A PTFE pump bellows must be held in its housing by its flange. Heights are from the housing's flat face.

The flange is 96 in diameter and lies in a recess, flush with the face. Above it comes a neck, 76 in diameter and 5 high, and then folds of 96 again. The pump head closes on the same face. It has a recess 137.2 across and 4 deep for the retainer, and presses on it outside 130 diameter. Four 8 mm tie rods slide through on a 114 circle, at 45 degrees to the axes, and must not rub.

The bellows stretches 6 mm each stroke and pulls the flange outward with an estimated 200 N; allow 500 N. Air at up to 5 bar, with traces of solvent. Bellows are changed in service. The pumps of one system have four bellows; 30 systems a year.

The retainer has to sit round a 76 neck, but flange and folds are both 96, so a closed ring cannot get there. I split it: two equal halves slide in from the sides, and the head's recess then keeps them together. That makes 240 halves a year, all alike.

Each half is cut by laser from 4 mm 316 plate, which fills the recess and leaves 1 mm below the first fold. It is then tumbled, since a burr would cut the PTFE.

- The inside is 76.4, so it clears the neck by 0.2 and covers nearly 10 of the flange all round.
- The outside is 137, which gives the head a 3.5 wide rim to press on.
- Each half stops 0.15 short of the centre line, so the pair never binds before it is seated.
- Two 9 mm holes pass the tie rods with 0.5 clear.

The part in FreeCAD (millimetres):

```python
"""Half ring."""

import math
import FreeCAD as App
import Part
from FreeCAD import Vector

PUMP_D = 170
BELLOWS_NECK = 76
HALF_RING_D = 137
HALF_RING_T = 4
TIE_CIRCLE = 114
TIE_D = 8


def holes(d, places, z, depth):
    """Upright holes from z downward."""
    return [Part.makeCylinder(d / 2, depth, Vector(x, y, z - depth)) for x, y in places]


def circle_of(d, count, start):
    angles = [math.radians(start + 360 * k / count) for k in range(count)]
    return [(d / 2 * math.cos(a), d / 2 * math.sin(a)) for a in angles]


TIE_RODS = circle_of(TIE_CIRCLE, 4, 45)

ring = Part.makeCylinder(HALF_RING_D / 2, HALF_RING_T)
ring = ring.cut(Part.makeCylinder(BELLOWS_NECK / 2 + 0.2, HALF_RING_T))
half = Part.makeBox(PUMP_D, PUMP_D, HALF_RING_T, Vector(-PUMP_D / 2, 0.15, 0))
part = ring.common(half)
part = part.cut(holes(TIE_D + 1, TIE_RODS[:2], HALF_RING_T, HALF_RING_T))

result = part.removeSplitter()
Part.show(result)
```
